- Supports one end of a hobby servo that lies on its side on a walking robot's deck and lifts a leg.
- Origin: deck top, midway between two M3 screws from below, which are 9 mm apart along the servo's shaft direction.
- The servo's flange rests on a face 7.9 mm from the origin toward the leg rod. Its two M4 screws sit at heights 12.5 and 29.0 mm, in line with the deck screws.
- The end of the servo's case passes 5 mm to one side of the origin; the case top is at 35.3 mm.
- Worst load, with the servo stalled: the rod pushes down with 310 N and sideways with 195 N with the leg low, or 245 N and 305 N with it raised, 15.8 mm beyond the flange face. Two supports share this.
- Every gram counts, since the legs carry it. 160 a year.

Eight of these go into each robot, so the piece should be little more than sawn bar. I use 6061-T6, 9.5 × 15.9 mm in section, faced to 35.3 mm so that it ends level with the servo. Half its width is 4.76 mm, which just passes the servo's case at 5 mm.

The 15.9 mm depth resists tipping. The rod's 310 N acts 15.8 mm beyond the front edge, and the rear screw lies 12.4 mm behind it. Even if one block took it all, that screw would feel 310 × 15.8 / 12.4 = 395 N, or 79 MPa in an M3.

The foot threads are 6.5 mm deep, and the M4 holes are tapped right through.

A pocket 12.5 × 9 mm and 8 mm deep lightens the block between the M4 holes. It opens toward the servo's case, which hides it, and leaves a 1.5 mm wall.

The part in build123d (millimetres):

```python
"""Servo block."""

from math import radians, tan
from build123d import *

IN_3_16 = 4.76
IN_3_8 = 9.525
IN_5_8 = 15.875
DECK_T = IN_3_16
DECK_GAP = 22.2
DECK_TOP = DECK_GAP + DECK_T
EAR_Y = 8.25
LIFT_Z = 47.75
BLOCK_W, BLOCK_L = IN_3_8, IN_5_8
BLOCK_H = 35.3
BLOCK_EARS = [LIFT_Z - DECK_TOP + j * EAR_Y for j in (1, -1)]
BLOCK_FEET, BLOCK_THREAD, BLOCK_DRILL = (-4.5, 4.5), 6.5, 8
BLOCK_POCKET, BLOCK_POCKET_H, BLOCK_POCKET_R = (12.5, 9), 8, 3.3  # in the face that the servo covers
ON_FLOOR = (Align.CENTER, Align.CENTER, Align.MIN)
Y = Vector(0, 1, 0)
Z = Vector(0, 0, 1)


def facing(origin, z_dir, x_dir=None):
    return Location(Plane(origin, x_dir=x_dir, z_dir=z_dir))


def half_section(*points):
    """The half section (radius, z) of a round piece."""
    with BuildSketch(Plane.XZ) as section:
        Polygon(*points, align=None)
    return section.sketch


def bore_section(*steps, lead_in=0):
    """The half section of a drilled hole that goes down from z = 0: (diameter, depth) steps, and the drill's point."""
    points, top = [(0, 0)], 0
    for d, depth in steps:
        points += [(d / 2 + lead_in, 0), (d / 2, -lead_in)] if lead_in and not top else [(d / 2, -top)]
        points.append((d / 2, -depth))
        top = depth
    return half_section(*points, (0, -top - steps[-1][0] / 2 / tan(radians(59))))


def bore(*steps, lead_in=0):
    with BuildPart(mode=Mode.PRIVATE) as hole:
        revolve(bore_section(*steps, lead_in=lead_in), Axis.Z)
    return hole.part


def block_pocket():
    with BuildSketch(Plane.YZ.offset(-BLOCK_W / 2)) as pocket:
        with Locations((0, LIFT_Z - DECK_TOP)):
            RectangleRounded(*BLOCK_POCKET, BLOCK_POCKET_R)
    return pocket.sketch


height = BLOCK_H

foot_hole = bore((3, BLOCK_THREAD), (2.5, BLOCK_DRILL))
with BuildPart() as block:
    Box(BLOCK_W, BLOCK_L, height, align=ON_FLOOR)
    with Locations([facing((0, 0, z), Y) for z in BLOCK_EARS]):
        Hole(4 / 2)
    with Locations([facing((0, y, 0), -Z) for y in BLOCK_FEET]):
        add(foot_hole, mode=Mode.SUBTRACT)
    if height == BLOCK_H:  # always true for this block
        extrude(block_pocket(), BLOCK_POCKET_H, mode=Mode.SUBTRACT)

result = block.part
```
